The rider of a powered wheelchair leans on this part, which lies on the backrest's flat metal plate. Heights count from the backrest's hinge axis. The plate runs from 72 mm below to 248 mm above, is 406 mm wide at the bottom and 394 mm at the top, and has a window 150 mm square centred at 115 mm. Screw heads 8 mm wide and 3.5 mm high stand on it at 40 mm below, 120 mm to each side, and at 222 mm above, 140 mm to each side. A 1 mm fabric cover is bonded over the part, which is held to the plate by hook-and-loop tape and pulls off by hand. Leaning back puts about 400 N on it. Folded down, the plate comes to lie about 90 mm above the seat cushion. Quantity: 2,000 a year.

Spread over the whole cushion, 400 N is only about 3 kPa, so comfort and not strength sets the shape. Foaming in a mould gives a hollowed front, which a flat cut sheet would not have.

The front is hollowed to a radius of 1.9 m across the width. The foam is 43 mm thick in the middle and would be 54 mm at the sides before the edge is rounded, so the back is held lightly from both sides. Folded, that still leaves over 30 mm to the seat cushion. The front edge is rounded by 21 mm.

It is 410 mm wide at the bottom and about 350 mm high. It stands over the plate's lower and upper edges by more than 10 mm, so the rider does not feel them. Four conical recesses, 14 mm wide and 5 mm deep, take the screw heads, and the cushion lies flat on the plate.

The part in CadQuery (millimetres):

```python
"""Back cushion, lying on its back: y is the height from the hinge axis, and z runs forward from the plate."""

import math
import cadquery as cq

SIDES = {1: "left", -1: "right"}
DRAFT = 1.5
CLOTH = 1  # the covers are bonded to their foam; the hems under it are not drawn
BACK_CUSHION = [(-206, -84, 62), (206, -84, 62), (200, 256, 66), (0, 269, 1500), (-200, 256, 66)]
BACK_CUSHION_T = 54
BACK_SCREWS = [(x * s, z) for x, z in ((120, -40), (140, 222)) for s in SIDES]
UP = (0, 0, 1)


def outline(corners, inset=0.0):
    """A closed wire through corners (x, y, radius), set in all round by inset."""
    points, arcs = [cq.Vector(x, y) for x, y, _ in corners], []
    for k, p in enumerate(points):
        u, v = (p - points[k - 1]).normalized(), (points[(k + 1) % len(points)] - p).normalized()
        turn = u.getAngle(v)
        tip = p + cq.Vector(-u.y - v.y, u.x + v.x) * (inset / (1 + u.dot(v)))
        r = corners[k][2] - inset
        leg = r * math.tan(turn / 2)
        arcs.append((tip - u * leg, tip + (v - u).normalized() * (r / math.cos(turn / 2) - r), tip + v * leg))
    start = arcs[0][2]
    wire = cq.Workplane("XY").moveTo(start.x, start.y)
    for a, b, c in arcs[1:] + arcs[:1]:
        wire = wire.lineTo(a.x, a.y).threePointArc((b.x, b.y), (c.x, c.y))
    return wire.close()


def back_cushion_body(inset=0):
    dish = 1900
    hollow = (
        cq.Workplane(cq.Plane(origin=(0, -200, BACK_CUSHION_T - 10 + dish), xDir=UP, normal=(0, 1, 0)))
        .circle(dish + inset)
        .extrude(600)
    )
    return (
        outline(BACK_CUSHION, inset)
        .extrude(BACK_CUSHION_T + 10, taper=DRAFT)
        .cut(hollow)
        .faces(">Z")
        .edges()
        .fillet(22 - inset)
    )


blank = back_cushion_body(CLOTH)
cuts = cq.Workplane("XY").pushPoints(BACK_SCREWS).circle(14 / 2).extrude(5, taper=10)

result = blank.cut(cuts)
```
